A gas spring helps to lift a hinged print head. Its upper eye needs a pivot that stands out from the side of the head's arm. Distances are from the arm's side face.
- The arm has an M6 thread there, 17 deep.
- The eye is 10 wide with a 10 bore, and its middle must be 24 out.
- A fixed cheek beside the arm reaches 12.05 out; the spring's tube, 19 in diameter, swings past it.
- Spring force 450 N, at right angles to the post.
- The eye turns about 2 degrees on the post whenever the head is raised for cleaning.
- A washer of 18 outside diameter keeps the eye on.
- 60 pieces a year.

With the eye's middle 24 out, the spring's tube clears the cheek by 24 - 9.5 - 12.05 = 2.45 mm. The post only has to hold it there: an 18 mm body, 18.9 long, then a 9.95 journal for the eye. The journal is 10.2 long, so the washer clamps on the post and leaves the eye 0.2 to turn freely.

One M6 screw through a 6.6 bore holds everything to the arm. The force makes 450 x 24 = 10.8 N m at the arm's face. Tipping over the edge of an 18 mm foot, that needs 1,200 N of clamping. The bore is loose on the screw, so friction must also hold the 450 N sideways: at 0.15 that takes 3,000 N. Tightened to 9 N m, an M6 screw gives about 7,500 N.

At the journal's root the moment is 450 x 5.1 = 2.3 N m, about 29 MPa in the ring left round the bore. The screw's clamping adds far more: 7,500 N on the ring's 43.5 mm2 is about 170 MPa, and on the 34.4 mm2 left inside the end's chamfer about 220 MPa. Drawn free-cutting steel yields at about 375 MPa, so it is enough at 9 N m; a stronger screw must not be tightened further. The post is turned from bar, with 0.3 chamfers at both ends.

CAD program (build123d, mm):

```python
"""Arm post, along z: its foot, on the arm's side face, is at z = -18.9, and the eye's journal starts at z = 0."""

from build123d import *

Z = Vector(0, 0, 1)
MIDDLE = [(0, 0)]
CLEARANCE = {3: 3.4, 4: 4.5, 5: 5.5, 6: 6.6, 8: 9, 10: 11, 12: 13.5}
COUNTERBORE = {3: 6.5, 4: 8, 5: 9.5, 6: 11, 8: 15, 10: 18}
PLAY = 0.05
HEAD_ARM = 62
STRUT_X = -55
STRUT_EYE = (18, 10)
STRUT_PIN = 10
STANDING = (Align.CENTER, Align.CENTER, Align.MIN)


def on_z(z, spots):
    return [Vector(u, v, z) for u, v in spots]


def boss(points, way, d, length, mode=Mode.ADD):
    """A cylinder from each point along way."""
    with Locations(*[Plane(p, z_dir=way).location for p in points]):
        Cylinder(d / 2, length, align=STANDING, mode=mode)


def drill(points, way, d, depth):
    boss(points, way, d, depth, Mode.SUBTRACT)


def clear(points, way, m, depth, sink=0):
    """Clearance holes for screws of size m, counterbored sink deep."""
    drill(points, way, CLEARANCE[m], depth)
    if sink:
        drill(points, way, COUNTERBORE[m], sink)


def turned(*profile, mode=Mode.ADD):
    """A profile of (diameter, z) points revolved about z."""
    with BuildSketch(Plane.XZ) as half:
        Polygon(*[(d / 2, z) for d, z in profile], align=None)
    revolve(half.sketch, Axis.Z, mode=mode)


def stepped(start, *steps, mode=Mode.ADD):
    """A shaft along z from start; each step is a diameter and the z at which it ends."""
    profile, z = [(0, start)], start
    for d, end in steps:
        profile += [(d, z), (d, end)]
        z = end
    turned(*profile, (0, z), mode=mode)


STRUT_JOURNAL = STRUT_EYE[1] + 0.2
seat_x = HEAD_ARM / 2

with BuildPart() as part:
    stepped(STRUT_X + STRUT_JOURNAL / 2 + seat_x, (STRUT_EYE[0], 0), (STRUT_PIN - PLAY, STRUT_JOURNAL))
    rims = part.edges().filter_by(GeomType.CIRCLE).sort_by(Axis.Z)
    chamfer([rims[0], rims[-1]], 0.3)
    clear(on_z(STRUT_JOURNAL, MIDDLE), -Z, 6, -STRUT_X)

result = part.part
```
